This is the first gear of a small floor robot's drive. It sits on the motor's shaft and turns a crown wheel at right angles, with a 3:1 reduction.

Take the point where the two axes cross as datum and measure along the motor's axis:
- Crown wheel: 36 teeth, module 0.5 at its outer edge, 20° pressure angle, profile shift −0.3, teeth from radius 6.7 to 9.0 mm. A toothed post of radius 3.63 stands on its axis and rises past the motor's.
- Motor: mounting face at 14.0, boss ending at 12.3. The 2.0 mm shaft ends at 7.4 and has a 2.18 mm knurl from 11.7 to 7.7.

It runs at 7,000 rpm and 0.4 mN·m, and sees up to 1.5 mN·m when the drive stalls. The gearbox is closed and greased. Quantity: 200,000 a year.

A 3:1 reduction on 36 teeth means 12 teeth. That few would be undercut at standard proportions, so I shift the profile by +0.3, which matches the wheel's −0.3.

The teeth run from 6.7 to 8.8 mm. At stall the force at mid-tooth is 1.5 / 2.58 = 0.6 N, roughly 2 MPa at the root, so acetal has ample strength. I choose it for quiet, greased running at 7,000 rpm.

Behind the teeth a 4.4 mm hub runs back to 12.0, 0.3 short of the motor's boss. Its 1.98 mm bore grips the knurl and is blind, with 0.7 mm left at the small end. The shaft's tip stops there, which sets the mesh without a gauge. The back of the teeth is flat, so the mould parts there and needs no slides.

The model, in CadQuery:

```python
"""Motor pinion."""

import math
import cadquery as cq

MOTOR_PRESS_D = 1.98
BORE_FLOOR = 0.7  # a blind bore's floor is the stop for the shaft that is pressed in
MODULE, PRESSURE_ANGLE, SHIFT, BACKLASH = 0.5, 20.0, 0.3, 0.1
PINION_TEETH = 12
CROWN_TEETH = 36
HUB_D = 4.4
MOTOR_X = 14.0
MOTOR_SHAFT = 6.6


def polar(r, degrees):
    return r * math.cos(math.radians(degrees)), r * math.sin(math.radians(degrees))


def turn(profile):
    """Revolves a profile of (radius, height) about the upright axis."""
    return cq.Workplane("XZ").polyline(profile).close().revolve(360, (0, 0, 0), (0, 1, 0))


def bore(d, z0, z1, lead):
    """A hole from its mouth at z0, which has a lead-in, to z1."""
    way = math.copysign(1, z1 - z0)
    return turn([(0, z0), (d / 2 + lead, z0), (d / 2, z0 + way * lead), (d / 2, z1), (0, z1)])


def half_tooth(teeth, shift, r):
    """Half the angle, in degrees, that an involute tooth spans at radius r."""
    pitch_r, pressure = MODULE * teeth / 2, math.radians(PRESSURE_ANGLE)
    involute = lambda a: math.tan(a) - a
    thick = MODULE * (math.pi / 2 + 2 * shift * math.tan(pressure)) - BACKLASH / 2
    return math.degrees(thick / 2 / pitch_r + involute(pressure) - involute(math.acos(min(1, pitch_r * math.cos(pressure) / r))))


def tip_r(teeth, shift):
    return MODULE * (teeth / 2 + 0.95 + shift)


def flank_radii(teeth, shift, past=0.0):
    """Root, start of the involute, its middle and the tip."""
    root, tip = MODULE * (teeth / 2 - 1.25 + shift), tip_r(teeth, shift) + past
    start = max(root + 0.1, MODULE * teeth / 2 * math.cos(math.radians(PRESSURE_ANGLE)))
    return root, start, (start + tip) / 2, tip


def bevel_gaps(teeth, mate, shift):
    """The tooth gaps of a bevel gear whose apex is the origin and whose back lies toward -z; one gap is on +x."""
    cone = math.atan2(teeth, mate)
    virtual = teeth / math.cos(cone)
    radii = flank_radii(virtual, shift, past=0.12)
    point = lambda side, i: polar(radii[i], side * (180 / virtual - half_tooth(virtual, shift, radii[i])))
    back = cq.Plane(
        origin=(0, 0, -MODULE * math.hypot(teeth, mate) / 2 / math.cos(cone)),
        xDir=(math.cos(cone), 0, math.sin(cone)),
        normal=(-math.sin(cone), 0, math.cos(cone)),
    )
    section = (
        cq.Workplane(back)
        .moveTo(*point(-1, 1))
        .lineTo(*point(-1, 0))
        .lineTo(*point(1, 0))
        .lineTo(*point(1, 1))
        .threePointArc(point(1, 2), point(1, 3))
        .lineTo(*point(-1, 3))
        .threePointArc(point(-1, 2), point(-1, 1))
        .close()
        .val()
    )
    cutter = cq.Solid.makeLoft([section.scale(f) for f in (0.5, 1.35)], True)
    gaps = [cutter.rotate(cq.Vector(0, 0, 0), cq.Vector(0, 0, 1), k * 360 / teeth) for k in range(teeth)]
    return cq.Workplane("XY").newObject(gaps)


def tip_slope(teeth, mate, shift):
    """Radius over depth along a bevel gear's tips."""
    return math.tan(math.atan2(teeth, mate) + math.atan2(0.95 + shift, math.hypot(teeth, mate) / 2))


def pinion_back(mate):
    return MODULE * mate / 2 - 0.2


mate = CROWN_TEETH
toe = MOTOR_X - MOTOR_SHAFT - BORE_FLOOR
length = MOTOR_X - 2.0
hole = MOTOR_PRESS_D

back, slope = pinion_back(mate), tip_slope(PINION_TEETH, mate, SHIFT)
blank = turn([(0, -toe), (toe * slope, -toe), ((back - 0.3) * slope, 0.3 - back), ((back - 0.3) * slope, -back), (0, -back)])
hub = cq.Workplane("XY", origin=(0, 0, -length)).circle(HUB_D / 2).extrude(length - back)

result = (
    blank
    .cut(bevel_gaps(PINION_TEETH, mate, SHIFT))
    .union(hub)
    .cut(bore(hole, -length, -toe - BORE_FLOOR, lead=0.2))
)
```
